Design the strip that carries an actuator's push and pull to the wing's crank linkage: up to 0.6 N each way at 330 Hz. It must also keep 1,925 V on the actuator's cap away from the carbon linkage.

Measure x outward from the cap's outer face. The cap fills x -0.16 to 0, and an insulating yoke fills x 0 to 0.16. Both have an upright slot, 0.98 mm tall overall and 0.18 wide with round ends; the two are already glued together, and through these slots you should hold the actuator's end in place sideways. The linkage's first link is a flat carbon strip, 1.8 mm tall and 0.21 thick, upright, from x 0.985 to 1.535, and you are glued against its side. Actuators vary a little in length, so this joint must be able to slide before the glue sets. On the way you pass a window 2.6 mm tall and 2.1 wide at x 1.21 to 1.37.

80 a year.

A flat strip of G10 glass-epoxy does both jobs. It insulates, with 0.98 mm of its surface between the live cap and the carbon link, and it is stiff enough to push. It is laser-cut, 0.15 mm thick, which leaves 0.015 mm for glue on each side in the slots.

The first 0.32 mm is a pilot 0.8 mm wide, just long enough to pass through the yoke and the cap and hold them sideways. There the strip widens to 1.2 mm, and the shoulders stop on the yoke, which fixes the depth. The narrow pilot is the weakest section: 0.6 / (0.8 × 0.15) = 5 MPa. The link lies against one side, so its force runs 0.15 / 2 + 0.21 / 2 = 0.18 mm off the strip's middle and bends the pilot too: 0.6 × 0.18 / (0.8 × 0.15² / 6) = 36 MPa. Together that is 41 MPa, about a seventh of the 300 MPa that G10 bears in bending, which is low enough for a load that reverses at 330 Hz.

The whole piece is 1.69 mm long, so it ends level with the link's outer edge and laps it by 0.55 mm. The lap is plain, with no notch or stop, so that it can slide to suit each actuator. The pilot's tip has 0.08 mm corners as a lead-in.

CAD program (CadQuery, mm):

```python
"""Main connector. Its pilot passes through the yoke and the moving cap, and its shoulders stop on the yoke.
Drawn flat, with its height along Y. Here x starts at the pilot's tip, which is x -0.16 from the cap's outer face."""

import math
import cadquery as cq

PLATE = 0.16  # carbon sheet of the frames
CORNER = 0.08  # inside corners leave room for the beam; on a tab's tip it is the lead-in
REAR_WEB_X = 5.48
ROLL_LENGTH = 5.0
BEAD_COAT = 0.04
INSULATOR = 0.25
CONNECTOR, CONNECTOR_WIDTH = 0.15, 1.2
PILOT = 0.8
INSULATOR_X = REAR_WEB_X + PLATE / 2
ROLL_X = INSULATOR_X + INSULATOR + PLATE + BEAD_COAT
YOKE_X = ROLL_X + ROLL_LENGTH + BEAD_COAT + PLATE
REST = 15  # without voltage the roll is short and pulls the wing this far to the left
MAIN_COUPLER = 0.8
INPUT_FLEXURE = 0.2  # free film between input link and coupler; it bends by 6 degrees at most
MAIN_X = 13.8
MAIN_CRANK = 0.6
RETRACTED = MAIN_CRANK * math.sin(math.radians(REST))


def stepped_outline(length, width, step, step_width):
    """Along X from the origin; its first part, as long as step, has a width of its own."""
    y, step_y = width / 2, step_width / 2
    points = [
        (0, -step_y),
        (step, -step_y),
        (step, -y),
        (length, -y),
        (length, y),
        (step, y),
        (step, step_y),
        (0, step_y),
        (0, -step_y),
    ]
    corners = cq.selectors.BoxSelector(
        (-CORNER, -step_y - CORNER, -1), (step + CORNER, step_y + CORNER, 1)
    )
    return cq.Sketch().polygon(points).vertices(corners).fillet(CORNER).reset()


def connector_length(pivot_x, coupler):
    """From the moving cap to the outer edge of a linkage's input link. That lap slides until it is glued, and takes up the error in the roll's length."""
    return pivot_x - RETRACTED - coupler - INPUT_FLEXURE / 2 - YOKE_X


outline = stepped_outline(PLATE + connector_length(MAIN_X, MAIN_COUPLER), CONNECTOR_WIDTH, 2 * PLATE, PILOT)
thickness = CONNECTOR

result = cq.Workplane("XY").placeSketch(outline).extrude(thickness / 2, both=True)
```
